The top of an optical table is a bonded sandwich. This part closes it from below and takes the supports.

- Outline: 1,000 x 1,500 mm within 1 mm, to match the upper skin.
- The upper skin is 5 mm steel, 190 mm above this part. The panel must bend about its mid-plane, so both faces need about the same stiffness in stretch.
- A steel honeycomb is glued to its upper side.
- Four support plates, 8 mm thick, are held from below by M6 x 16 screws. From the centre of the panel, the screws lie 240 and 365 mm out across the width, and 475 and 600 mm out along the length, on both sides: 16 in all. The cells above them are open.
- Each support pushes up with as much as 5,000 N, or pulls down with 2,000 N when the opposite corner is overloaded.
- Clean-room air, seldom wiped. Price matters.
- One per table, 300 a year.

This face is out of sight and needs no corrosion-proof working surface, so painted mild steel does at a lower price than stainless. S235 has nearly the same modulus as the upper skin. The same 5 mm thickness therefore puts the neutral plane in the middle.

The sheet is laser-cut to 1,000 x 1,500 mm with 5 mm corner radii, and the 16 holes are tapped M6 on a portal mill. Tapping straight into the skin gives five turns of thread and saves inserts. That is enough here: the supports mostly press upward, and a pull of 2,000 N averages 500 N on each of four screws. Each screw passes 8 mm of plate and 5 mm of skin, and ends 3 mm inside an open cell.

The outside is painted. The bonding face and the threads stay bare, so that the glue grips steel rather than paint.

The model, in FreeCAD:

```python
"""Bottom skin."""

import FreeCAD as App
import Part
from FreeCAD import Vector

TOP_W = 1000
TOP_L = 1500
SKIN_T = 5
BOTTOM_SKIN_R = 5
GRID = 25
GRID_THREAD = 6
FIXING_SPAN = 5 * GRID
FIXING_SHIFT = 2.5
LEG_X, LEG_Y = 305, 540


def corners(x, y, z):
    """Four places, anticlockwise from the front left, each with its +x and +y toward the middle."""
    return [
        App.Placement(Vector(sx * x, sy * y, z), App.Rotation(Vector(0, 0, 1), 90 * k))
        for k, (sx, sy) in enumerate(CORNERS)
    ]


def legs(z):
    return corners(LEG_X, LEG_Y, z)


CORNERS = [(-1, -1), (1, -1), (1, 1), (-1, 1)]
FIXING_SQUARE = [
    Vector(FIXING_SHIFT + sx * FIXING_SPAN / 2, FIXING_SHIFT + sy * FIXING_SPAN / 2, 0)
    for sx, sy in CORNERS
]
FIXINGS = [leg.multVec(hole) for leg in legs(0) for hole in FIXING_SQUARE]
width = TOP_W
length = TOP_L
radius = BOTTOM_SKIN_R
thickness = SKIN_T
holes = [(GRID_THREAD, FIXINGS)]

part = Part.makeBox(width, length, thickness, Vector(-width / 2, -length / 2, 0))
part = part.makeFillet(radius, [e for e in part.Edges if e.BoundBox.ZLength > thickness / 2])
for diameter, places in holes:
    part = part.cut([Part.makeCylinder(diameter / 2, thickness, place) for place in places])

result = part
Part.show(result)
```
